We need a tie between two hinge pins on a small four-wheel-drive robot truck. The pins are 4 mm steel, parallel and level, 56 mm apart. Each carries one lower suspension arm and ends in a printed nylon lug. When a wheel catches a kerb, its arm pries the pin sideways, and nylon alone lets the ends spread.

Take the flat outer faces of the lugs as datum. The pins stick out square to them, and a retaining clip sits on each pin with its near face 3.2 mm from the datum. Your part lives in that gap. It must pass up to 260 N from pin to pin, pulling or pushing. The pins have to slide out by hand for service. Expect dust and grit. We use 4 a year.

The load runs straight from one pin to the other, so a flat link is enough. I make it 3 mm thick, which leaves 0.2 mm of play in the 3.2 mm gap. It is laser-cut from 6061-T6 sheet: four pieces a year need no tool, and aluminium does not creep at the holes as nylon would.

The outline is a taut band round two 12 mm circles, 56 mm apart. The holes are 4.2 mm, so the 4 mm pins slide out by hand. That leaves 3.9 mm of metal on each side of a hole. The weakest section is (12 - 4.2) x 3 = 23.4 mm², and 260 N gives 11 MPa there, far below the alloy's yield. Tumbling takes the burr off the cut edges, and anodising protects them from grit.

CAD program (CadQuery, mm):

```python
"""Pin brace."""

import cadquery as cq

PIN_RUNNING = 4.2
LOWER_IN = (28, 38)
BRACE_T = 3
END_R = 6

result = (
    cq.Workplane("XY")
    .slot2D(2 * (LOWER_IN[0] + END_R), 2 * END_R)
    .pushPoints([(LOWER_IN[0], 0), (-LOWER_IN[0], 0)])
    .circle(PIN_RUNNING / 2)
    .extrude(BRACE_T)
)
```
